A turning head on a pool robot is caught every half turn by a peg on the cover, and that peg is yours. Take its seat as z = 0. The seat lies in an 11.4 mm hole in the trim, about 1.3 mm deep on the peg's axis. The trim slopes down outward: the hole is 3.4 mm deep on the side toward the head, and on the far side the seat stands about 0.9 mm above the trim. Below the seat the cover is 6 mm thick, with a 3.3 mm hole on the peg's axis.

The claw that meets the peg hangs from a horizontal pivot at z 20.5. It pushes sideways with 0.6 N at about z 16.6. When the pivoting plate rises, the claw must ride up over the peg and away, with very little force to help it. The peg's flank should be 4.5 mm from its axis where the claw bears. It lives in chlorinated water and sun. Two go in each robot, so 60,000 a year.

The load is tiny: 0.6 N x 16.6 mm is 10 N mm. What matters is how the claw leaves. The peg ends at z 19.5, 1 mm below the pivot, and its top edge has a 2 mm round that the claw slides out over instead of hanging on a corner.

It is injection moulded in ASA for sun and pool water. The foot is 11 mm across to fill the hole in the trim, and the shank about 9 mm. A 2.9 mm thread-forming screw, 13 mm long, comes up through the cover and bites 7 mm into a 2.4 mm bore, so nothing shows on top. The bore runs on to 17 mm, which leaves a wall of about 3.5 mm instead of a solid core that would sink.

CAD program (CadQuery, mm):

```python
"""Stop peg."""

import math
import cadquery as cq

RIB_DRAFT = 0.6
PILOT_29 = 2.4
LEAD_IN = 0.4
PEG_D = 9
PEG_FOOT_D = 11
PEG_Z = 114.5
PEG_TOP = 134
PEG_EDGE = 2  # the claw rides out over this round, which keeps the peg's push ahead of friction


def tan(angle):
    return math.tan(math.radians(angle))


def turned(*corners):
    """A section of corners (r, z), revolved about z."""
    return cq.Workplane("XZ").polyline(corners).close().revolve(360, (0, 0, 0), (0, 1, 0))


def bore(d, z0, z1, draft=RIB_DRAFT):
    """A hole with a lead-in at its mouth, z0."""
    way = math.copysign(LEAD_IN, z1 - z0)
    return turned((0, z0), (d / 2 + LEAD_IN, z0), (d / 2, z0 + way), (d / 2 - abs(z1 - z0) * tan(draft), z1), (0, z1))


high = PEG_TOP - PEG_Z
peg = (
    turned((0, 0), (PEG_FOOT_D / 2, 0), (PEG_FOOT_D / 2 - 0.1, 2.5), (PEG_D / 2 + 0.15, 3), (PEG_D / 2 - 0.02, high), (0, high))
    .faces(">Z")
    .edges()
    .fillet(PEG_EDGE)
    .cut(bore(PILOT_29, 0, high - 2.5))
)

result = peg
```
